- Seat for a guide rail under the deck of a scissor lift. Datum: rail middle, x along the rail, y outward from the roller's middle plane.
- The rail's foot is 220 long, 9.53 thick and spans y −27 to 68. It is held by four M8 × 20 screws with 1.6 mm washers, at x ±66, y −15 and 57, put in from below.
- Above lies the 6.35 mm deck plate, so nothing can be reached from behind.
- Cross ribs stand at x −224 and +121 (their faces).
- A roller pushes the rail up with about 5 kN, anywhere from x −61 to +61.
- The rail must come off for service.
- Two per vehicle, 60 a year.

The deck plate is too thin to thread or to carry a roller between ribs. I add a 9.53 mm S235 plate that reaches from rib to rib, 345 × 95 mm, as wide as the rail's foot. It is welded to the deck and to both ribs.

With the roller at its inner end, the nearer rib takes 2.6 kN, which bends the part not covered by the rail by 0.30 kN·m. Pad and deck together are 15.9 mm thick, 4.0 cm³: 75 MPa.

The four M8 holes are tapped in the pad. The screws reach 8.9 mm into it, so they use nearly its full thickness and stop short of the deck. Since the deck closes these holes, they are tapped while the pad is loose, and the welds along the edges are interrupted for 25 mm on either side of the threads. The pad is a laser-cut rectangle.

CAD program (FreeCAD, mm):

```python
"""Rail pad."""

import math

import FreeCAD as App
import Part
from FreeCAD import Vector

T6 = 6.35
T10 = 9.53
WELL = (545, 462)  # half sizes of the room for the lift
ROOF_Z = 280
DECK_Z = 850
DECK_UNDER = DECK_Z - T6
DECK_TUBE, DECK_RIB_X = (60, 60, 4), 170
ARM = 1000
TRACK_ROLLER_D = 83
RAIL = (100, 50, 10)
TRACK = 84
RAIL_FLANGE = (RAIL[0] - TRACK) / 2
RAIL_FOOT, RAIL_SCREW_ROWS, RAIL_SCREW_PITCH = (-27, 68), (-15, 57), 132  # a row on each side of the rail
RAIL_RISE = T10 + RAIL_FLANGE + TRACK_ROLLER_D / 2  # from a rail's seat to its roller's axis
PIVOT_X, PIVOT_Z = -490, ROOF_Z + RAIL_RISE
UPPER_Z = DECK_UNDER - T10 - RAIL_RISE
LOWER_BY, RAISE_BY = 215, 85
ANGLE_LOW, ANGLE_HIGH = (math.degrees(math.asin((UPPER_Z - PIVOT_Z + lift) / ARM)) for lift in (-LOWER_BY, RAISE_BY))
ROLLER_LOW, ROLLER_HIGH = (PIVOT_X + ARM * math.cos(math.radians(a)) for a in (ANGLE_LOW, ANGLE_HIGH))
RAIL_X = (ROLLER_LOW + ROLLER_HIGH) / 2
BOTH = (-1, 1)


def holes(points, d):
    return [Part.makeCylinder(d / 2, T10 + 2, Vector(x, y, -1)) for x, y in points]


def span(x0, x1, y0, y1):
    return Part.makeBox(abs(x1 - x0), abs(y1 - y0), T10, Vector(min(x0, x1), min(y0, y1), 0))


RAIL_HOLES = [(s * RAIL_SCREW_PITCH / 2, y) for s in BOTH for y in RAIL_SCREW_ROWS]

pad = span(DECK_RIB_X + DECK_TUBE[0] / 2 - RAIL_X, WELL[0] - RAIL_X, *RAIL_FOOT)
pad = pad.cut(holes(RAIL_HOLES, 8))

result = pad
Part.show(result)
```
